- Gives a small motor's rotor its rear balancing plane: metal is taken from it until the rotor runs true.
- Sits on a ground shaft seat of 6.98 mm, against the rear end of the rotor's steel hub. The seat is 4.8 mm long from there.
- A six-pole neodymium magnet, 14 mm outside, ends 0.1 mm in front of that hub's end.
- Fixed parts round it: a circuit ring with a 13 mm hole, from 3.7 to 4.7 mm behind the hub's end, and a snap ring 6.6 mm behind it.
- Speed up to 5000 rpm; it passes on no drive torque.
- One in each motor, 12,000 a year.

This ring needs mass in a small space, right beside a strong magnet. Brass is denser than steel, cuts cleanly when balanced, and is not magnetic, so it draws no flux from the magnet's end 0.1 mm away.

The outside is 12.4 mm, which leaves 0.3 mm all round inside the circuit ring. The length of 4.8 mm uses the whole seat and stops short of the snap ring. That makes about 3.4 g, with a wall of 2.7 mm to cut into. A hole 1 mm across and 1 mm deep removes about 7 mg.

The bore is reamed to 7 mm, a close slip fit that is held with retaining compound, since no torque passes. Bore and outside are turned in one chucking, so the ring adds little unbalance of its own. A chamfer at the front of the bore leads it onto the shaft.

The part in FreeCAD (millimetres):

```python
"""Balance ring."""

import FreeCAD as App
import Part
from FreeCAD import Vector

LEAD_IN = 0.3
ROTOR_HUB_BORE = 7
BALANCE_D = 12.4
BALANCE_RING_T = 4.8


def half_section(points):
    """A closed outline of (radius, z), to be revolved about Z."""
    outline = [Vector(r, 0, z) for r, z in points]
    return Part.Face(Part.makePolygon(outline + outline[:1]))


ring, bore = BALANCE_D / 2, ROTOR_HUB_BORE / 2
section = half_section([
    (bore, LEAD_IN),
    (bore + LEAD_IN, 0),
    (ring - LEAD_IN, 0),
    (ring, LEAD_IN),
    (ring, BALANCE_RING_T),
    (bore, BALANCE_RING_T),
])
balance = section.revolve(Vector(0, 0, 0), Vector(0, 0, 1), 360)

result = balance
Part.show(result)
```
